- Closes the joint between two halves of a plastic cap, and the place where a 6 mm lead leaves through that joint.
- Datum D: the middle of the cap's foot, 25.4 x 34 mm, taken on the metal seat under the foot's own gasket; the plastic starts 0.8 above D. The walls are 1.8 mm; the front leans back 20°, and the sides and rear lean in 1.5°.
- The joint is level, 5.3 above D, from a point K 0.5 behind D to the rear. In front of K it rises at 20°, along the lead's centre line, to the front face, 10.6 mm from K.
- Gap between the halves: 0.8 mm, measured straight up.
- Lead seat: 8 mm round, half in each part.
- Four 3.5 mm sleeves cross the joint, 4.4 in front of and 9.8 behind D, 12.5 to each side. Each stands in a corner boss that joins the walls, of 2.9 mm radius in the base and 4 mm in the lid.
- Coolant mist. Make 20,000 a year.

Where a flat gasket meets a separate grommet there are two corners that leak. Here gasket and bush are one piece of nitrile rubber, moulded with the joint's bend already in it, so it lies in place without being held.

The gasket is 1 mm thick, for a squeeze of 20 % in the gap. It follows the cap's walls and bosses and stands 0.15 mm proud outside. Holes of 3.6 mm locate it on the sleeves.

The bush is 8.4 mm across in an 8 mm seat, and the closing halves press it on to the lead. It is 2.4 mm long, enough to pass right through the front wall and show 0.3 mm outside.

Its bore slopes to the level part of the joint. The piece therefore lies tilted in the mould, where a straight side core can form the hole.

The model, in FreeCAD:

```python
"""Encoder lead seal. The gasket between base and lid, with the lead's bush."""

import FreeCAD as App
import Part
from FreeCAD import Vector
from math import cos, radians, sin, sqrt, tan

cap_wall = 1.8
gasket_t = 1
lead_d = 6
cap_len = 25.4
cap_w = 34
cap_lean = 20
cap_split, cap_knee = 5.3, 0.5  # the joint of base and lid rises along the lead from here forward
hump_h = 13.9
cap_screws = [(x, y) for x in (-4.4, 9.8) for y in (-12.5, 12.5)]
base_boss = 2.9
bush_d, bush_len, bush_out = 8, 2.4, 0.3
sleeve_hole = 3.6


def slope(angle):
    return tan(radians(angle))


def rounded_rectangle(center, length, width, r):
    """A level wire with rounded corners, centred on a point."""
    a, b = length / 2, width / 2
    k = r / sqrt(2)

    def at(x, y):
        return center + Vector(x, y, 0)

    corners = [
        (at(a, -b + r), at(a, b - r), at(a - r + k, b - r + k), at(a - r, b)),
        (at(a - r, b), at(-a + r, b), at(-a + r - k, b - r + k), at(-a, b - r)),
        (at(-a, b - r), at(-a, -b + r), at(-a + r - k, -b + r - k), at(-a + r, -b)),
        (at(-a + r, -b), at(a - r, -b), at(a - r + k, -b + r - k), at(a, -b + r)),
    ]
    edges = []
    for start, arc_start, arc_mid, arc_end in corners:
        edges.append(Part.LineSegment(start, arc_start).toShape())
        edges.append(Part.Arc(arc_start, arc_mid, arc_end).toShape())
    return Part.Wire(edges)


lead_start = Vector(cap_knee, 0, cap_split)
lead_dir = Vector(-cos(radians(cap_lean)), 0, sin(radians(cap_lean)))
lead_mouth = (cap_knee + cap_len / 2) * cos(radians(cap_lean)) - cap_split * sin(radians(cap_lean))  # from the knee to the front face


def cap_hull(wall=0):
    """Base and lid as one body; the front leans back, square to the lead."""
    wires = []
    for z in (0, hump_h):
        front, rear = -cap_len / 2 + wall * 1.1 + z * slope(cap_lean), cap_len / 2 - wall - z * slope(1.5)
        wires.append(rounded_rectangle(Vector((front + rear) / 2, 0, z), rear - front, cap_w - 2 * (wall + z * slope(1.5)), 1.5 - wall / 3))
    return Part.makeLoft(wires, True, True)


def below_split(lift):
    """All that lies under the joint of base and lid, lifted by so much."""
    z = cap_split + lift
    points = [(-40, -30), (40, -30), (40, z), (cap_knee, z), (-40, z + (40 + cap_knee) * slope(cap_lean))]
    outline = Part.makePolygon([Vector(x, -50, h) for x, h in points + points[:1]])
    return Part.Face(outline).extrude(Vector(0, 100, 0))


def cap_room(boss=base_boss):
    """The room in base and lid, between corner bosses of that radius."""
    room = cap_hull(cap_wall)
    grow = hump_h * slope(1)
    for x, y in cap_screws:
        center = Vector(x + (3 if x > 0 else -3), y + (2 if y > 0 else -2), 0)
        foot = rounded_rectangle(center, 6 + 2 * boss, 4 + 2 * boss, boss)
        head = rounded_rectangle(center + Vector(0, 0, hump_h), 6 + 2 * (boss + grow), 4 + 2 * (boss + grow), boss + grow)
        room = room.cut(Part.makeLoft([foot, head], True, True))
    return room


def lead_seat(d):
    return Part.makeCylinder(d / 2, lead_mouth + 2, lead_start, lead_dir)


seal = cap_hull(-0.15).common(below_split(gasket_t / 2))
seal = seal.cut(below_split(-gasket_t / 2))
seal = seal.cut(cap_room())
bush_start = lead_start + lead_dir * (lead_mouth + bush_out - bush_len)
seal = seal.fuse(Part.makeCylinder(bush_d / 2 + 0.2, bush_len, bush_start, lead_dir)).removeSplitter()
seal = seal.cut(lead_seat(lead_d))
for x, y in cap_screws:
    seal = seal.cut(Part.makeCylinder(sleeve_hole / 2, hump_h, Vector(x, y, 0)))

result = seal.removeSplitter()
Part.show(result)
```
